Upright fore-and-aft wall inside the end cabinet of a heavy outdoor flatbed vehicle. It props the deck's end and ties the door frame to the main cross wall. 120 a year.

Datum: the outer face of the cabinet's front, and the top of its floor.

- The door frame's back is at 16 mm, the cross wall's face at 518 mm.
- Deck tubes rest on it at a height of 498 mm. One is centred 400 mm back and brings down 6 kN.
- From 440 mm back to the cross wall, a 4 mm roof plate lies under the deck tubes, its underside at 494 mm.
- Cable bundles cross from one side to the other. A fitter must also pass an arm through, 296 mm up and about 150 mm back, to reach a door lock.
- All four edges are joined to steel neighbours.
- The space is dry.

This wall has to be stiff at its edges and open in the middle. I cut it from 12 mm S355 plate, which welds directly to floor, frame, tubes and cross wall.

The outline runs from 16 to 518 mm and up to 498 mm. From 439 mm back, its top edge steps down 4 mm, so that the roof plate passes over it with 1 mm to spare at the step.

The window is 360 x 400 mm. It spans 75 to 435 mm back and 46 to 446 mm up, so an arm reaches the lock and cables can cross at any height. Its 40 mm corner radii keep stress down. They do not blunt the plate's edges: left square, these would chafe cables and cut the fitter's arm. So the window's edges are rounded to 2 mm, all round and on both faces.

A strip 52 mm deep remains above. The 6 kN comes down 35 mm from the window's rear edge. Even if that strip alone held it as a bracket, the stress would be 6,000 × 35 / (12 × 52² / 6) = 39 MPa.

CAD program (OpenSCAD, mm):

```openscad
// Partition, drawn flat: x runs back from the front's outer face, y up from the ground. The floor's top is at y = 264.

$fn = 192;

DECK = 820;
BOTTOM = 260;
WALL_T = 8;
DECK_T = 8;
FLOOR_T = 4;
BASE = BOTTOM + FLOOR_T;
UNDER_DECK = DECK - DECK_T;
RAIL_H = 50;
GRID = UNDER_DECK - RAIL_H;
BULKHEAD_T = 12;
BOGIE_Y = 1075;
WELL = 545;
WELL_FRONT = BOGIE_Y - WELL;
BACK_WALL = WELL_FRONT - BULKHEAD_T;
ROOF_FRONT = 440;
REBATE_T = 8;

front = WALL_T + REBATE_T;
roof = GRID - FLOOR_T;

WINDOW = [360, 400];
WINDOW_R = 40;
WINDOW_AT = [255, 510];
RIM_R = 2;
RIM_STEPS = 12;
eps = 0.1;

// Spans the window between copies of the children at its corner centres.
module window_hull() {
    hull()
        for (x = [-1, 1], y = [-1, 1])
            translate([x * (WINDOW[0] / 2 - WINDOW_R), y * (WINDOW[1] / 2 - WINDOW_R), 0])
                children();
}

// The rounded rim on the upper face, widening step by step towards the face.
module rim() {
    top = BULKHEAD_T / 2;
    function rim_z(i) = top - RIM_R + RIM_R * sin(90 * i / RIM_STEPS);
    function rim_r(i) = WINDOW_R + RIM_R - RIM_R * cos(90 * i / RIM_STEPS);

    for (i = [0 : RIM_STEPS - 1])
        window_hull() {
            translate([0, 0, rim_z(i)])
                cylinder(r1 = rim_r(i), r2 = rim_r(i + 1), h = rim_z(i + 1) - rim_z(i));
            translate([0, 0, rim_z(i + 1)])
                cylinder(r = rim_r(i + 1), h = top + eps - rim_z(i + 1));
        }
}

module window() {
    window_hull()
        cylinder(r = WINDOW_R, h = BULKHEAD_T + 2 * eps, center = true);
    // cables and the fitter's arm pass over the window's edges
    rim();
    mirror([0, 0, 1]) rim();
}

difference() {
    linear_extrude(height = BULKHEAD_T, center = true)
        polygon([
            [front, BASE],
            [BACK_WALL, BASE],
            [BACK_WALL, roof],
            [ROOF_FRONT - 1, roof],
            [ROOF_FRONT - 1, GRID],
            [front, GRID]
        ]);
    translate(WINDOW_AT) window();
}
```
